Our indoor 400 V, 300 A rack switch, 1,000 a year, needs a finger-safe front panel from 105 to 310.3 mm high. Measured from midline/underside, it wraps side walls 429.6 mm over and joins the ears (M4 at 130.15, 180.15, 221.15, 281.15 high, 11 back), lid (M3 at 0, ±196, 9.5 back) and partition (M3 at ±187/211). Through it pass six 45×29.4 terminal collars, free to shift 0.7 up or down, at −162.5, −32.5, 97.5/131.5 and, for the same phases' returning current, 65 right and 36 higher, each held at ±29 against a 351 N cable pull; a 20.1×13.4 neutral spigot at 172.5/270.5, screwed at 167.45 and 177.55/288, with a clamp screw below each of these, 12 back, turned from above with the lid off; an M6 earth screw at −197/178, whose nut sits in a 3 mm copper earth bar, held behind the panel by a separate M6 weld stud at −195/160; and, standing at height 230.6, connectors 41.5×28.4 (−60.8), 48.6×23 (41.2), 12.8×7.5 (−99.5, 98.5), 15.8×13.8 (−30.3, −12, 6.3) and 2.9 mm lamps (−89.8, −84.6; 3.4 and 8.4 up).

Steel round a single 300 A conductor is the main trouble here: a closed ring leads the conductor's alternating flux round it, and hysteresis and eddy currents heat the steel. A stepped slit 2 mm wide therefore joins each phase's two openings, so that its opposite currents pass through one common hole and largely cancel.

The panel is 1.5 mm steel, laser cut and folded to a shallow pan, since 1,000 a year does not pay for a press tool of this size. It is powder coated, with the earth seat left bare.

Each terminal opening is 45.6 × 31.4 mm. That leaves 1 mm above and below the collar, enough for its 0.7 mm shift. Holes of 5.4 mm take pressed-in M4 nuts, so the terminals are screwed on from the front.

The side and top flanges are 18 mm deep, and the top one lies over the lid. A 12 mm return stiffens the lower edge. The corners stay open and need no weld.

The part in build123d (millimetres):

```python
"""Front panel."""

from build123d import *

SIDES = (-1, 1)
UP = (0, 0, 1)
FRONT = (0, -1, 0)
BACK = (0, 1, 0)
HANGING = (Align.CENTER, Align.CENTER, Align.MAX)
CLEAR = {2.5: 2.9, 3: 3.4, 4: 4.5, 5: 5.5, 6: 6.6, 8: 8.4, 10: 11, 12: 13.5}
CLINCH = {3: (4.2, 6.3, 1.5), 4: (5.4, 7.9, 2), 5: (6.4, 8.7, 2), 6: (8.7, 11, 4), 8: (10.5, 12.7, 5.5)}  # hole, body, height
SUNK_D, SUNK_HOLE = 6.72, 4.7  # seat of an ISO 10642 M3 head
T = 1.5  # sheet; its cut edges are brushed, and drawn square
R = 1.5  # inside bend radius
BEND = R + T
HEIGHT = 310.3
WIDTH = 433
HALF = WIDTH / 2
FIT = 0.2  # on each face of a side wall, for paint and the scatter of the bends
WALL = HALF - T - FIT  # outer face of a side wall
ROOF = HEIGHT - T  # top of the cover
FLANGE = 18
RETURN = 12  # flanges at the seam
SEAM_Z = 105
TOP_SCREW_X, TOP_SCREW_Y = (-196, 0, 196), 9.5
TOP_NOTCHES, TOP_NOTCH_Y = ((86, 9), (172, 17)), 6  # middle, width
FACE_SCREW_X = 187
PANEL_SCREW_Z = 211
PILOT_X, PILOT_Z, PILOT_D = (-122.5, 15.5, 153.5), 209, 2
EARTH_X, EARTH_Z = -197, 178
BOND_T = 3
EAR_T = 2
EAR_Z = HEIGHT / 2
EAR_SCREW_Y, EAR_SCREW_Z = 11, (-126, -66, -25, 25, 66, 126)  # from the ear's middle
PHASE_PITCH = 130
PHASE_X = (-PHASE_PITCH, 0, PHASE_PITCH)  # C, B, A
GRID_X = [x + PHASE_PITCH / 4 for x in PHASE_X]
LOAD_X = [x - PHASE_PITCH / 4 for x in PHASE_X]
GRID_Z, LOAD_Z = 167.5, 131.5
TERMINALS = [(x, GRID_Z) for x in GRID_X] + [(x, LOAD_Z) for x in LOAD_X]
BASE_SCREW_X, BASE_FOOT = 29, 13
FLOAT = 0.7  # of a terminal on the panel, up and down, before it is screwed tight
COLLAR_W = 45
COLLAR_H = 29.4
CUT_PLAY = 0.6  # over what passes through the panel
SLIT_W = 2  # joins a phase's two cut-outs, so that no steel ring closes round one conductor
NEUTRAL_PITCH = 10.1
NEUTRAL_W = 10
NEUTRAL_X, NEUTRAL_Z = [172.5 + s * NEUTRAL_PITCH / 2 for s in SIDES], 277
TUNNEL_Z = -6.5
SPIGOT_W = NEUTRAL_W
SPIGOT_H = 13.4
NEUTRAL_SCREW_Z = 11
PORT_Z = 230.6
RELAY_X, RELAY_SIZE = -60.8, (41.5, 22, 28.4)  # 2 x 6 poles at 5.08
SIGNAL_X, SIGNAL_SIZE = 41.2, (48.6, 22, 23)  # 2 x 10 poles at 3.81
BUS_X, BUS_SIZE = (-99.5, 98.5), (12.8, 9.2, 7.5)  # 3 poles at 3.81
JACK_X, JACK_SIZE = (-30.3, -12, 6.3), (15.8, 21.3, 13.8)  # RJ45, IEC 60603-7
LAMP_X, LAMP_Z, LAMP_D = (-89.8, -84.6), (3.4, 8.4), 2.9
KEY_X, KEY_W, KEY_H = 10.4, 4.5, 4  # notches over the relay header


def at(x=0, y=0, z=0, way=UP):
    """A place whose z axis points along way."""
    return Location(Plane((x, y, z), x_dir=(0, 1, 0) if way[0] else (1, 0, 0), z_dir=way))


def lifted(places, height):
    """The same places, further out along their axes."""
    return [place * Pos(0, 0, height) for place in places]


def behind(places, grip):
    """The places on the far side of a grip, facing the other way."""
    return [place * Pos(0, 0, -grip) * Rot(180, 0, 0) for place in places]


def on_walls(spots, x=WALL):
    return [at(s * x, y, z, (s, 0, 0)) for s in SIDES for y, z in spots]


BRACKET_SCREWS, EAR_SCREWS = (on_walls([(EAR_SCREW_Y, EAR_Z + z) for z in heights], HALF + EAR_T) for heights in (EAR_SCREW_Z[:2], EAR_SCREW_Z[2:]))
TOP_SCREWS = [at(x, TOP_SCREW_Y, HEIGHT) for x in TOP_SCREW_X]
PANEL_SCREWS = [at(s * FACE_SCREW_X, 0, PANEL_SCREW_Z, FRONT) for s in SIDES]
EARTH_NUT = at(EARTH_X, T + BOND_T, EARTH_Z, BACK)
BASE_SEATS = [at(x + s * BASE_SCREW_X, -BASE_FOOT, z, FRONT) for x, z in TERMINALS for s in SIDES]
BASE_NUTS = behind(BASE_SEATS, BASE_FOOT + T)
NEUTRALS = [at(x, 0, NEUTRAL_Z) for x in NEUTRAL_X]
NEUTRAL_SCREWS = [pole * at(0, T, NEUTRAL_SCREW_Z, BACK) for pole in NEUTRALS]


def across(y):
    """The plane at y, with x to the right and z up; it looks to the front."""
    return Plane.XZ.offset(-y)


def folded(plane, path, thick=T, radius=R):
    """Section of a folded sheet. The path is one face; the metal lies to its left."""
    points = [Vector(p) for p in path]
    ways = [(b - a).normalized() for a, b in zip(points, points[1:])]
    lefts = [Vector(-w.Y, w.X) for w in ways]
    others = [p + (a + b) * (thick / (1 + a.dot(b))) for p, a, b in zip(points, lefts[:1] + lefts, lefts + lefts[-1:])]
    with BuildSketch(plane) as section:
        Polygon(*points, *reversed(others), align=None)
        for k in range(1, len(ways)):
            inner, outer = (others[k], points[k]) if ways[k - 1].cross(ways[k]).Z > 0 else (points[k], others[k])
            fillet(section.vertices().sort_by_distance(inner)[0], radius)
            fillet(section.vertices().sort_by_distance(outer)[0], radius + thick)
    return section.sketch


def pierce(places, d, depth=T):
    """Holes from the face at each place into the metal."""
    with Locations(*places):
        Cylinder(d / 2, depth, align=HANGING, mode=Mode.SUBTRACT)


def countersink(places):
    pierce(places, SUNK_HOLE)
    with Locations(*places):
        Cone(SUNK_HOLE / 2, SUNK_D / 2, (SUNK_D - SUNK_HOLE) / 2, align=HANGING, mode=Mode.SUBTRACT)


def pan_section(z):
    """Plan of the front panel, which wraps round the side walls."""
    return folded(Plane.XY.offset(z), [(-HALF, FLANGE), (-HALF, 0), (HALF, 0), (HALF, FLANGE)])


ports = [(RELAY_X, RELAY_SIZE), (SIGNAL_X, SIGNAL_SIZE), *[(x, BUS_SIZE) for x in BUS_X], *[(x, JACK_SIZE) for x in JACK_X]]
opening = COLLAR_H + CUT_PLAY + 2 * FLOAT
jog = (GRID_Z - LOAD_Z - opening + SLIT_W) / 2
with BuildPart() as panel:
    extrude(pan_section(SEAM_Z + BEND), HEIGHT - SEAM_Z - 2 * BEND)
    extrude(folded(Plane.YZ, [(BEND + 1, HEIGHT), (0, HEIGHT), (0, SEAM_Z), (RETURN, SEAM_Z)]), HALF - BEND - 0.5, both=True)
    with BuildSketch(Plane.XY.offset(ROOF)) as flange:
        with Locations((0, BEND)):
            Rectangle(WIDTH, FLANGE - BEND, align=(Align.CENTER, Align.MIN))
        for x, wide in TOP_NOTCHES:
            with Locations((x, TOP_NOTCH_Y)):
                Rectangle(wide, FLANGE, align=(Align.CENTER, Align.MIN), mode=Mode.SUBTRACT)
        fillet(flange.vertices().group_by(Axis.Y)[-1], 3)
        fillet(flange.vertices().filter_by_position(Axis.Y, TOP_NOTCH_Y - 0.1, TOP_NOTCH_Y + 0.1), 2)
    extrude(amount=T)
    with BuildSketch(across(T)):
        with Locations(*TERMINALS):
            Rectangle(COLLAR_W + CUT_PLAY, opening)
        with Locations(*[(x, (GRID_Z + LOAD_Z) / 2) for x in PHASE_X]):
            Rectangle(SLIT_W, 2 * jog + SLIT_W)
            with Locations(*[(s * PHASE_PITCH / 8, s * jog) for s in SIDES]):
                Rectangle(PHASE_PITCH / 4, SLIT_W)
        with Locations((sum(NEUTRAL_X) / 2, NEUTRAL_Z + TUNNEL_Z)):
            Rectangle(NEUTRAL_PITCH + SPIGOT_W + CUT_PLAY, SPIGOT_H + CUT_PLAY)
        for x, (wide, _, high) in ports:
            with Locations((x, PORT_Z + high / 2)):
                Rectangle(wide + CUT_PLAY, high + CUT_PLAY)
        with Locations(*[(RELAY_X + s * KEY_X, PORT_Z + RELAY_SIZE[2]) for s in SIDES]):
            Rectangle(KEY_W, 2 * KEY_H)
        with Locations(*[(x, PORT_Z + z) for x in LAMP_X for z in LAMP_Z]):
            Circle((LAMP_D + CUT_PLAY) / 2)
        with Locations(*[(x, PILOT_Z) for x in PILOT_X]):
            Circle(PILOT_D / 2)
    extrude(amount=T, mode=Mode.SUBTRACT)
    pierce(lifted(EAR_SCREWS, -EAR_T), CLEAR[4])
    pierce(BASE_NUTS, CLINCH[4][0])
    pierce(lifted([EARTH_NUT], -BOND_T), CLINCH[6][0])
    pierce(NEUTRAL_SCREWS, CLEAR[2.5])
    countersink(TOP_SCREWS + PANEL_SCREWS)

result = panel.part
```
